Each lower zone of our benchtop reflow oven has a tubular heater that is clamped only at the rear. Please design the support for its free part.

Measure from the zone's floor at mid-length and mid-width, with x along the belt and y to the rear. Six heater legs, 8.5 mm thick, run along y at x = ±35, ±105 and ±175. Their undersides lie 44.15 mm above the floor. The heater leaves the rear wall at y = 164 and reaches to y = -126.

About half of the floor is cut away for wiping. A solid bar from y = -57 to -29 runs the zone's full length, 412 mm inside, and is there for you to stand on.

The heater weighs 0.56 kg. Its sheath reaches about 530 °C, and the legs must be free to lengthen by 2.5 mm. Hot flux vapour surrounds everything. We need 800 a year.

The support has to hold six legs at one height without gripping them. A plain angle does this: 0.8 mm stainless 304, laser-cut and folded once, with its upright edge across the heater.

The upright is 44.15 high, so its edge just meets the legs. It stands at y = -50, which leaves 76 mm of heater beyond it. The legs only lie on the edge, so they slide as they grow. A contact 0.8 mm wide also takes little heat out of them.

At 385 long, the angle passes the outer legs by 13 mm and stays 14 mm clear of the zone's end walls. Even the heater's whole weight is only 0.56 x 9.81 = 5.5 N, shared by six contacts, so thin sheet is enough.

The foot is 14 wide and is welded to the middle of the 28 mm bar, with 7 mm free on each side. Stainless is left bare, because no paint would last beside a sheath at 530 °C.

The model, in CadQuery:

```python
"""Lower heater rest. Its y = 0 lies at y = -50 from the zone's middle; z = 0 is the zone's floor."""

import cadquery as cq

THIN = 0.8  # sheet of the rest, and of each of the two layers that make the zone's floor
HEATER_D = 8.5
LOWER_PITCH, LOWER_HEATER_Z = 70, 50
REST_FOOT = 14

rest_top = LOWER_HEATER_Z - HEATER_D / 2 - 2 * THIN

# Folded sheet, centred on the plane; the bend has an inside radius of THIN
rest = (
    cq.Workplane("YZ")
    .moveTo(0, rest_top)
    .lineTo(0, 2 * THIN)
    .tangentArcPoint((2 * THIN, 0), relative=False)
    .lineTo(REST_FOOT, 0)
    .lineTo(REST_FOOT, THIN)
    .lineTo(2 * THIN, THIN)
    .tangentArcPoint((THIN, 2 * THIN), relative=False)
    .lineTo(THIN, rest_top)
    .close()
    .extrude(5.5 * LOWER_PITCH / 2, both=True)
)

result = rest
```
